- 600 a year, in pairs. A pair holds the belt's idler at the front of a printer bed's drive.
- Datum: the front plate's inner face and the table.
- Front plate: 3 mm, from 6 to 45 mm up. Two upright slots for 7 mm tabs at 21 mm centres about a height of 25 mm, with an M3 hole midway.
- Idler: on an M8 screw, 14 mm behind the face and 36.1 mm up. Discs 25 mm across guide the belt and stand right beside each cheek's inner face.
- The belt pulls the idler away from the front plate with up to 95 N, shared by the pair.
- Clear room reaches 30 mm behind the face and 45 mm up.
- The idler must stay square to the belt.

Each cheek takes 47.5 N, 36.1 mm up, and would tip about its lower edge at 6 mm. The screw at 25 mm answers with 47.5 × 30.1 / 19 = 75 N. That is little for M3, so a laser-cut 3 mm S235 plate is enough, tumbled and coated.

Its front edge spans the front plate's full height from 6 to 45 mm. This long seat, drawn flat by the screw, is what keeps the idler square. The plate narrows to a 12 mm heel below and reaches 21.5 mm at the axle, where the M8 screw has an 8.4 mm hole.

The nut sets the joint. It stands out of the plate on both sides, towards the guide disc. At the nut's height the disc's rim is 4.7 mm from the front plate. A thin nut, up to 1.8 mm high and seated 2 mm in, ends at 3.8 mm and clears it by 0.9 mm. It has no locking collar, so it is set with thread glue.

CAD program (OpenSCAD, mm):

```openscad
// Idler cheek. From the front plate's inner face, at its height over the table. A thin nut holds it, clear of the belt guide.

$fn = 96;
eps = 0.01;

T = 3;  // plate thickness
TAB_W = 7;
TAB_PITCH = 21;
TAB_LEAD_IN = 0.5;
M3_HOLE = 3.4;
NUT_POCKET_W = 5.9;
PLAIN_NUT_POCKET = 2.8;
SCREW_SLOT = 10;  // room for the screw's tip
FRONT_Y = -209;
BASE_Z = 25;  // middle of the joint with the front plate
END_H = 45;
END_FOOT_H = 6;
BELT_PITCH = 2;
BELT_LAND = 0.25;
BELT_TOOTH = [[0.68, 0], [0.48, 0.47], [0.22, 0.71]];  // half a tooth: along the belt, height over the land
PULLEY_TEETH = 20;
PULLEY_R = PULLEY_TEETH * BELT_PITCH / (2 * PI);
IDLER_D = 22;
IDLER_R = IDLER_D / 2 + BELT_LAND + BELT_TOOTH[2][1];  // at the belt's pitch line
Y_MOTOR_Z = 30.5;
BELT_Z = Y_MOTOR_Z - PULLEY_R;  // the lower run is level, and pulls the carriage
IDLER_Y = -195;
IDLER_Z = BELT_Z + IDLER_R;
CHEEK_R = 7.5;
CHEEK_HEEL = 12;
M8_HOLE = 8.4;
CHEEK_NUT_SEAT = 2;  // keeps the nut outside the belt guides

axle = IDLER_Y - FRONT_Y;

function xy(c) = [c[0], c[1]];
function unit(v) = v / norm(v);

// The arc that rounds corner p, between its neighbours a and b, counterclockwise.
function corner_arc(a, p, b, r) =
    let (
        u = unit(a - p),
        v = unit(b - p),
        half = acos(u * v) / 2,
        centre = p + unit(u + v) * r / sin(half),
        start = atan2(-u[1], -u[0]) - 90,
        turn = 180 - 2 * half,
        steps = ceil($fn * turn / 360)
    )
    [for (i = [0:steps]) centre + r * [cos(start + turn * i / steps), sin(start + turn * i / steps)]];

// A convex polygon through corners [x, y], counterclockwise, rounded at those given as [x, y, radius].
module outline(corners) {
    n = len(corners);
    polygon([
        for (i = [0:n - 1])
            let (c = corners[i])
            each len(c) == 3
                ? corner_arc(xy(corners[(i + n - 1) % n]), xy(c), xy(corners[(i + 1) % n]), c[2])
                : [c]
    ]);
}

// A joint on the plate's left edge; its tabs point to the left.
module cheek_joint() {
    translate([0, BASE_Z]) rotate(90) children();
}

module tabs() {
    for (x = [-TAB_PITCH / 2, TAB_PITCH / 2])
        translate([x, 0])
            polygon([
                [-TAB_W / 2, -eps],
                [TAB_W / 2, -eps],
                [TAB_W / 2, T - TAB_LEAD_IN],
                [TAB_W / 2 - TAB_LEAD_IN, T],
                [-TAB_W / 2 + TAB_LEAD_IN, T],
                [-TAB_W / 2, T - TAB_LEAD_IN]
            ]);
}

// The cross-shaped slot for an M3 screw and its nut, 5.5 across flats.
module nut_slot(pocket, seat) {
    translate([-M3_HOLE / 2, -SCREW_SLOT])
        square([M3_HOLE, SCREW_SLOT + eps]);
    translate([-NUT_POCKET_W / 2, -seat - pocket])
        square([NUT_POCKET_W, pocket]);
}

module cheek() {
    linear_extrude(height = T)
        difference() {
            union() {
                outline([
                    [0, END_FOOT_H],
                    [CHEEK_HEEL, END_FOOT_H, 3],
                    [axle + CHEEK_R, IDLER_Z - 3, CHEEK_R],
                    [axle + CHEEK_R, END_H, CHEEK_R],
                    [0, END_H]
                ]);
                cheek_joint() tabs();
            }
            cheek_joint() nut_slot(PLAIN_NUT_POCKET, CHEEK_NUT_SEAT);
            translate([axle, IDLER_Z]) circle(d = M8_HOLE);
        }
}

cheek();
```
